- Backs up the rod seal of a nitrogen gas spring, so that the soft seal isn't pushed into gaps behind it.
- Datum: a step in the cylinder's head, where a 14 mm seat meets a 13 mm hole. A bronze bush fills that hole, flush with the step; its outer edge has a 0.15 mm chamfer.
- The seat has a run-out 0.05 mm deep over the 0.8 mm next to the step.
- A polyurethane U-cup, 11 x 14 x 3 mm, presses on the other side with up to 63 MPa. The next fixed piece is 4.3 mm from the step, which leaves 1.3 mm for this part.
- A polished 10.96 mm rod slides through and must not be scratched.
- Oil, 0 to 80 °C.
- Quantity: 20,000 a year, with no money for a mould.

The washer must nearly touch a polished rod, so it is acetal, which slides on steel without scoring it. With no mould to pay for, it is turned and parted off from plastic tube, and a plain rectangular section is all it needs.

The bore is 11 mm, which leaves 0.02 mm a side round the rod for the seal to creep into. The outside is 13.96 mm, to slip into the seat by hand. The washer lies across both the step and the bush and so bridges the bush's chamfer.

At 1 mm thick it reaches past the 0.8 mm run-out, so the seal bears only on the finished seat. It also leaves 0.3 mm of end play for the seal. The full 63 MPa is high for acetal, but the piece is enclosed on all sides; its creep at 80 °C is to be tested.

CAD program (build123d, mm):

```python
"""Seal washer."""

from build123d import *

SEAT_D = 14
GUIDE_D = 11
WASHER_T, WASHER_PLAY = 1, 0.04
UP = (Align.CENTER, Align.CENTER, Align.MIN)

with BuildPart() as washer:
    Cylinder((SEAT_D - WASHER_PLAY) / 2, WASHER_T, align=UP)
    Hole(GUIDE_D / 2)

result = washer.part
```
